In a linear unit this piece holds the driven end of a 16 mm ball screw against 700 N either way. The screw runs 31 above a flat floor, midway between walls 112 apart and 56 high. A matched bearing pair, 28 outside and 16 long together, goes in from the motor side under a retainer with M4 screws on a 32 square. Two M5 threads in the floor lie at ±46. On the carriage side, M5 studs 9 long come at ±30, 42 above the floor. A cover rests on top at 67, with M3 screws at ±26 and lips 108 apart that hang down to 62. Two 3 mm switch leads must pass along the floor's middle. The block is shifted sideways to suit the nut before it is tightened. Sixty a year.

The bearing seat must be square to the floor, so I mill the block from 6061 plate and bore the seat in the same set-up. It is 24 mm thick. The 28 mm seat is 15.8 mm deep, so the pair stands 0.2 mm proud and the retainer really clamps it. Behind it, 8.2 mm of metal with a 23 mm hole forms the shoulder.

Thrust tries to tip the block over its edge: 700 × 31 / 12 / 2 = 900 N on each M5 screw, well within what an M5 holds. The screws go in from the top, down deep counterbores, and clamp 32 mm of block.

The width is 110.8 mm, which leaves 0.6 mm each side to the walls. The 5.5 mm holes for the M5 screws let the block shift 0.25 mm each way, so the threads in the floor must be true to the nut within that. From 51 mm above the floor the sides slope in to 105 mm at the top, to pass between the cover's lips. A half-round arch of 7 mm radius at the bottom lets the leads through.

CAD program (CadQuery, mm):

```python
"""Bearing block. x runs across, y rises from 10 below the floor, and z runs from the motor side to the carriage side."""

import cadquery as cq

PITCH = {3: 0.5, 4: 0.7, 5: 0.8, 6: 1.0, 8: 1.25, 12: 1.75}
TAP_DRILL = {3: 2.5, 4: 3.3, 5: 4.2, 6: 5.0, 8: 6.8, 12: 10.2}
CLEARANCE = {3: 3.4, 4: 4.5, 5: 5.5, 6: 6.6, 8: 9.0, 12: 13.5}
COUNTERBORE = {3: 6.5, 4: 7.5, 5: 9.5, 6: 11.0, 8: 14.0}
LEAD_IN = 0.5  # chamfer at bores and shaft ends
UNIT_W = 128
UNIT_H = 80
FLOOR_T, WALL_T = 10, 8
COVER_W = 114
COVER_T = 3
COVER_HOLES = 52
UNDER_COVER = UNIT_H - COVER_T
SCREW_Z = 41
INSIDE_W = UNIT_W - 2 * WALL_T - 1.2  # less than between the walls, so that the block can be lined up with the nut before its screws are tightened
HOLD_Y = 46
BEARING_BLOCK_T = 24
BEARING_BLOCK_GRIP = 32
FIXED_BEARING = (12, 28, 8)
RETAINER_HOLES = 32
SHOULDER_BORE = 23
BEARING_NIP = 0.2  # the outer rings stand proud of their seat, so that the retainer clamps them
STUD_TAP = 11
BUFFER_AT = [(-30, 52), (30, 52)]


def blind_threads(places, m, depth):
    return places.cboreHole(TAP_DRILL[m], m, depth, depth + 3 * PITCH[m])


CABLE_ARCH = 7  # radius of the ways for the switch leads
BEARING_BLOCK_KNEE = 61  # above this it narrows to clear the cover's lips
TOP_X = COVER_W / 2 - COVER_T - 1.5

part = (
    cq.Workplane("XY")
    .moveTo(CABLE_ARCH, FLOOR_T)
    .lineTo(INSIDE_W / 2, FLOOR_T)
    .lineTo(INSIDE_W / 2, BEARING_BLOCK_KNEE)
    .lineTo(TOP_X, UNDER_COVER)
    .lineTo(-TOP_X, UNDER_COVER)
    .lineTo(-INSIDE_W / 2, BEARING_BLOCK_KNEE)
    .lineTo(-INSIDE_W / 2, FLOOR_T)
    .lineTo(-CABLE_ARCH, FLOOR_T)
    .threePointArc((0, FLOOR_T + CABLE_ARCH), (CABLE_ARCH, FLOOR_T))
    .close()
    .extrude(BEARING_BLOCK_T)
)

# bearing seat
part = (
    part.faces("<Z")
    .workplane(origin=(0, SCREW_Z, 0))
    .cboreHole(SHOULDER_BORE, FIXED_BEARING[1], 2 * FIXED_BEARING[2] - BEARING_NIP)
)
part = part.faces("<Z").edges(cq.selectors.RadiusNthSelector(-1)).chamfer(LEAD_IN)

# retainer and buffer threads
part = blind_threads(
    part.faces("<Z").workplane(origin=(0, SCREW_Z, 0)).rarray(RETAINER_HOLES, RETAINER_HOLES, 2, 2), 4, 10
)
part = blind_threads(part.faces(">Z").workplane(origin=(0, 0, 0)).pushPoints(BUFFER_AT), 5, STUD_TAP)

# holding screws and cover threads
part = (
    part.faces(">Y")
    .workplane(origin=(0, 0, BEARING_BLOCK_T / 2))
    .pushPoints([(-HOLD_Y, 0), (HOLD_Y, 0)])
    .cboreHole(CLEARANCE[5], COUNTERBORE[5], UNDER_COVER - FLOOR_T - BEARING_BLOCK_GRIP)
)
part = blind_threads(
    part.faces(">Y")
    .workplane(origin=(0, 0, BEARING_BLOCK_T / 2))
    .pushPoints([(-COVER_HOLES / 2, 0), (COVER_HOLES / 2, 0)]),
    3,
    8,
)

result = part
```
